Drive wheel of a small toy robot, free on a fixed steel axle of 1.5 mm. Distances run outward along the axle from the robot's middle.

- Side faces of the frame: 4.25 and 17.9 mm at their tops. With their draft they stand at 4.35 and 17.85 mm at the hub's lower edge.
- Driving pinion: 12 teeth, module 0.5, 20 degree involute, from 7 to 11.7 mm, its axis 8 mm away. The wheel turns at 0.6 of its speed.
- On the pinion's shaft a larger gear, 5.98 mm in radius, turns between 5 and 7 mm. Keep clear of it by more than its float.
- Under the teeth the frame is a trough, 5.9 mm in radius about the axle, which ends at 14.05 mm. Rim and tyre have room only beyond it.
- Tyre: soft, 3 mm wide, from 14.5 to 17.5 mm. It is moulded with a 12.6 mm bore and six shallow pockets, and stretches by 3%.

Loads are 8.3 mN·m at stall and a 35 N push on the tyre in a safety test. It runs at 110 rpm in silicone grease, for some hours in all. Yearly need: 400,000.

Teeth, rim and bearing in one moulding leave nothing to slip or assemble. Acetal slides well on a steel axle, and the bore is 1.64 mm for free running.

The ratio and the 8 mm centres ask for 20 teeth of module 0.5. They start at 7.9 mm, 0.9 mm clear of the larger gear, and mesh with the pinion over 3.8 mm. At stall a tooth carries 8.3 / 5 = 1.7 N.

Beside the larger gear only 2 mm of radius is free round the axle. The hub there is 1.7 mm in radius and runs on to 4.45 mm, so that the wheel has a long bearing and can't tilt much.

The teeth run on to the rim at 14.2 mm, 0.15 mm beyond the frame's trough. The hub meets the frame after 0.1 mm, before the rim can rub. The 13 mm rim has six lugs, 0.5 mm high, which drive the tyre and keep it from walking off. The wheel is hollowed from outside for even walls, and four 0.9 mm spokes lead the tyre's load to the hub. If one took all 35 N on its 2.1 mm depth, it would see about 19 MPa.

The model, in build123d:

```python
"""Wheel. Along z, which is measured from the robot's middle"""

import math
from build123d import *

DRAFT, FINE_DRAFT = 1, 0.8  # degrees: hollows; hub
RIB = 1.2
LEAD_IN = 0.3  # chamfer at the bore's ends
MODULE = 0.5
WHEEL_TEETH = 20
BACKLASH = 0.14
LEAD = math.pi * MODULE
RIM_D = 13
TYRE_X = 14.5
TYRE_WIDE = 3
RIM_LUG = 0.5
RIM_LUGS = 6
PIN = 1.5
GEAR_BORE, SPOKES, SPOKE = PIN + 0.14, 4, 0.9
MOTOR_X = 6
HUB_X = 4.45
WORM_WHEEL_WIDE = 2
RIM_X = 14.2
TEETH_FROM = MOTOR_X + WORM_WHEEL_WIDE / 2 + 0.9  # the gap to the larger gear is wider than float and tilt of both together


def up(z):
    return Plane.XY.offset(z)


def down(z):
    """Looks along -z; its x runs the other way."""
    return Plane((0, 0, z), (-1, 0, 0), (0, 0, -1))


def polar(r, degrees):
    return r * math.cos(math.radians(degrees)), r * math.sin(math.radians(degrees))


def above_and_below(points):
    return [*points, *((u, -v) for u, v in reversed(points) if v)]


def mouths(part, radius):
    """The two end circles of the bore on the z axis that has this radius."""
    rims = part.edges().filter_by(GeomType.CIRCLE).filter_by(lambda e: abs(e.radius - radius) < 0.001).sort_by(Axis.Z)
    return [rims[0], rims[-1]]


def gear_outline(teeth):
    """Involute teeth of 20 degrees, one of them on the x axis."""
    pitch = MODULE * teeth / 2
    base, tip, root = pitch * math.cos(math.radians(20)), pitch + 0.95 * MODULE, pitch - 1.25 * MODULE

    def half(r):
        pressure = math.acos(min(base / r, 1))
        return math.degrees((LEAD - BACKLASH) / 4 / pitch + math.tan(math.radians(20)) - math.radians(20) - math.tan(pressure) + pressure)
    with BuildSketch() as gear:
        with BuildLine():
            for k in range(teeth):
                at, radii = 360 * k / teeth, (base, (base + tip) / 2, tip)
                rising, falling = ([polar(r, at + s * half(r)) for r in radii] for s in (-1, 1))
                Line(polar(root, at - half(base)), rising[0])
                ThreePointArc(*rising)
                Line(rising[2], falling[2])
                ThreePointArc(*falling)
                Polyline(falling[0], polar(root, at + half(base)), polar(root, 360 * (k + 1) / teeth - half(base)))
        make_face()
    return gear.sketch


def rim_lugs(r):
    """Low lugs round the rim, which drive the tyre and keep it from walking off; r: the radius at their feet."""
    with BuildPart() as lug:
        with BuildSketch(Plane.XZ):
            with Locations((0, TYRE_WIDE / 2)):
                Polygon(*above_and_below([(r - 0.2, 0.8), (r, 0.8), (r + RIM_LUG, 0.3)]), align=None)
        revolve(axis=Axis.Z, revolution_arc=180 / RIM_LUGS)
    return [Rot(0, 0, (k - 0.25) * 360 / RIM_LUGS) * lug.part for k in range(RIM_LUGS)]


end = TYRE_X + TYRE_WIDE
with BuildPart() as wheel:
    with BuildSketch(up(TEETH_FROM)):
        add(gear_outline(WHEEL_TEETH))
    extrude(amount=RIM_X - TEETH_FROM)
    with BuildSketch(up(RIM_X)):
        Circle(RIM_D / 2)
    extrude(amount=end - RIM_X)
    chamfer(wheel.edges().group_by(Axis.Z)[-1], 0.3)
    add([Pos(0, 0, TYRE_X) * lug for lug in rim_lugs(RIM_D / 2)])
    for z, r in ((TEETH_FROM + RIB, 3.2), (RIM_X + RIB, RIM_D / 2 - RIB)):
        with BuildSketch(down(end)):
            Circle(r)
            with PolarLocations(r / 2, SPOKES):  # they lead the tyre's load straight into the hub
                Rectangle(r + SPOKE, SPOKE, mode=Mode.SUBTRACT)
        extrude(amount=end - z, taper=DRAFT, mode=Mode.SUBTRACT)
    for z in (HUB_X, end + 0.2):  # the hub narrows toward both ends
        with BuildSketch((up if z > TEETH_FROM else down)(TEETH_FROM)):
            Circle(1.8 if z > TEETH_FROM else 1.7)
        extrude(amount=abs(z - TEETH_FROM), taper=FINE_DRAFT)
    with BuildSketch():
        Circle(GEAR_BORE / 2)
    extrude(amount=end + 1, mode=Mode.SUBTRACT)
    chamfer(mouths(wheel, GEAR_BORE / 2), LEAD_IN)

result = wheel.part
```
